A thigh restraint slides up and down beside a post that hangs under a gym machine's centre tube. Distances run down the post from the level saddle plate at its top; the post leans 4° fore and aft. Two guide rods stand 47.5 mm to either side of its middle line, in holders 45 mm across and 50 mm long that sit on the post's side faces, centred at 247 and 529 mm. A sprung pin, 11.9 mm across, enters from the front and must lock the restraint at heights between 230 and 380 mm, over at least 120 mm of travel in steps of 25 mm at most. The thighs push up with 1200 N, 290 mm in front of the post. 300 a year.

The push bends the post with about 1200 × 0.31 = 372 Nm at the saddle. Square tube 50 × 50 × 3 in S235 has a modulus of about 7.9 cm³, so it sees 47 MPa there, and just over 50 MPa at the top pin hole. Its flat sides put the holders, and so the rods, at the right distance from the middle line: 25 + 22.5 = 47.5 mm.

Eight 12.5 mm holes, 20 mm apart, give 140 mm of travel. They leave 7.5 mm of wall between them, and 0.6 mm of play lets the pin drop in easily. They go through the front wall only, since that is all the pin needs. It bears there with 1200 / (11.9 × 3) = 34 MPa.

The top is sawn at 4° to meet the level saddle. The post is 580 mm long, so it runs on below the lower holders and leaves room for their welds. The pin holes also vent it.

CAD program (CadQuery, mm):

```python
"""Hanging post. The origin is on its middle line, 346 mm below the saddle; z runs up the post and -x is the front."""

from math import cos, radians, tan
import cadquery as cq

WIDE, NARROW, CORNER = 75, 50, 5  # frame tube
WALL = 3
HALF = NARROW / 2
PLATE = 6
SOLE = 12
FLOOR = SOLE + PLATE  # underside of the machine's frame, above the ground
DECK = FLOOR + WIDE
UPRIGHT_LEAN = 9
TIES_AT = (585, 995)
POST_LEAN = 4
HANG_Z, HANG_BOTTOM = 700, -235
INDEX_D = 12.5
INDEX_PITCH = 20
HOLES_DOWN = 5
HOLES_UP = 2
PIN_AT = 70


def tand(angle):
    return tan(radians(angle))


def cosd(angle):
    return cos(radians(angle))


# The post runs along its own z, from HANG_BOTTOM up to the saddle under the centre tube
SADDLE_Z = DECK + TIES_AT[1] * cosd(UPRIGHT_LEAN) - HALF - PLATE
end = (SADDLE_Z - HANG_Z) / cosd(POST_LEAN)
rise = NARROW * tand(POST_LEAN)
length = end + rise - HANG_BOTTOM

bore = (
    cq.Workplane("XY", origin=(0, 0, HANG_BOTTOM))
    .rect(NARROW - 2 * WALL, NARROW - 2 * WALL)
    .extrude(length)
    .edges("|Z")
    .fillet(CORNER - WALL)
)

# Mitre of the upper end
mitre = (
    cq.Workplane("XZ")
    .polyline([
        (-NARROW, end - rise),
        (NARROW, end + rise),
        (NARROW, end + NARROW),
        (-NARROW, end + NARROW),
    ])
    .close()
    .extrude(NARROW, both=True)
)

# Index holes, through the front wall only
holes = (
    cq.Workplane("YZ", origin=(-HALF, 0, 0))
    .pushPoints([(0, PIN_AT + k * INDEX_PITCH) for k in range(-HOLES_DOWN, HOLES_UP + 1)])
    .circle(INDEX_D / 2)
    .extrude(3 * WALL)
)

result = (
    cq.Workplane("XY", origin=(0, 0, HANG_BOTTOM))
    .rect(NARROW, NARROW)
    .extrude(length)
    .edges("|Z")
    .fillet(CORNER)
    .cut(bore)
    .cut(mitre)
    .cut(holes)
)
```
